- Carries one bar cradle and one dip handle of a squat rack, and slides in an upright to set their height. 20,000 a year.
- Datum: the upright's mouth, 845 mm above the floor. The bore is 47 mm square and 795 mm deep; a collar 3 mm high on the mouth has a 45.7 mm square opening.
- A 10 mm spring pin enters from the rear, 53 mm below the mouth.
- A plastic shoe on the tail adds 30 mm below it. Its two side tongues are 38.4 mm apart outside, with barbs 41.6 mm across that catch 14.9 mm up.
- The cradle is welded on top and holds the bar 9 mm above it.
- The dip handle, a 25 mm round tube, enters from the rear near the top.
- Bar height: 1,150 mm or lower to 1,450 mm or higher, in steps of 60 mm at most.
- Loads: 1,766 N down; 300 N rearward, 100 mm above the post's top.

A 45 mm square tube leaves 0.35 mm a side in the collar before coating. With a 2.5 mm wall its bore is 40 mm, so the shoe's barbs reach 0.8 mm into the wall on each side.

Thirteen 12 mm holes at 50 mm pitch, in the rear wall only, start 109 mm from the tail. With a length of 950 mm they set the bar from 1,041 to 1,641 mm and still leave 163 mm in the upright at the top. The 2 mm of play lets the pin find a moving hole.

At the top setting a hole lies just inside the mouth, where bending peaks: 300 N x 884 mm / 4,560 mm³ = 58 MPa. S355 gives ample reserve.

The tube is sawn and jig drilled. Two 8 mm side holes, 18 mm up, take the barbs. A 5 mm sight hole clears the collar at the last setting. The 25.5 mm handle hole is only 17 mm below the top, so the handle's inner end can be welded through the open tube before the cradle closes it.

CAD program (FreeCAD, mm):

```python
"""Post."""

import FreeCAD as App
import Part
from FreeCAD import Vector

INNER = 45
TUBE_R = 3
INNER_WALL = 2.5
PIN_DROP = 53  # from the outer tube's mouth
HOLE_D, HOLE_PITCH, FIRST_HOLE = 12, 50, 109  # the row counts from the inner tube's tail
MARK_D = 5  # a sight hole in the inner tube's sides comes out of the collar at the last setting
POST_L = 950
POST_HOLES = 13
COLLAR_LIP = 3
LATCH_D = 8
GLIDE_LATCH = 18
HANDLE_DROP = 17
HANDLE_HOLE = 25.5


def square_bar(size, radius, length):
    bar = Part.makeBox(size, size, length, Vector(-size / 2, -size / 2, 0))
    upright = [e for e in bar.Edges if abs(e.tangentAt(e.FirstParameter).z) > 0.9]
    return bar.makeFillet(radius, upright)


def square_tube(size, wall, length):
    bore = square_bar(size - 2 * wall, TUBE_R - wall, length)
    return square_bar(size, TUBE_R, length).cut(bore)


def mark_height(holes):
    return min(holes) + PIN_DROP + COLLAR_LIP + MARK_D


def inner_tube(length, holes):
    """Its tail is at z = 0; holes are the heights of the row, which faces +y."""
    cutters = [
        Part.makeCylinder(HOLE_D / 2, INNER, Vector(0, 0, z), Vector(0, 1, 0))
        for z in holes
    ]
    for z, d in ((GLIDE_LATCH, LATCH_D), (mark_height(holes), MARK_D)):
        cutters.append(
            Part.makeCylinder(d / 2, 2 * INNER, Vector(-INNER, 0, z), Vector(1, 0, 0))
        )
    return square_tube(INNER, INNER_WALL, length).cut(cutters)


POST_ROW = [FIRST_HOLE + k * HOLE_PITCH for k in range(POST_HOLES)]

handle_hole = Part.makeCylinder(
    HANDLE_HOLE / 2, INNER, Vector(0, 0, POST_L - HANDLE_DROP), Vector(0, 1, 0)
)

result = inner_tube(POST_L, POST_ROW).cut(handle_hole)
Part.show(result)
```
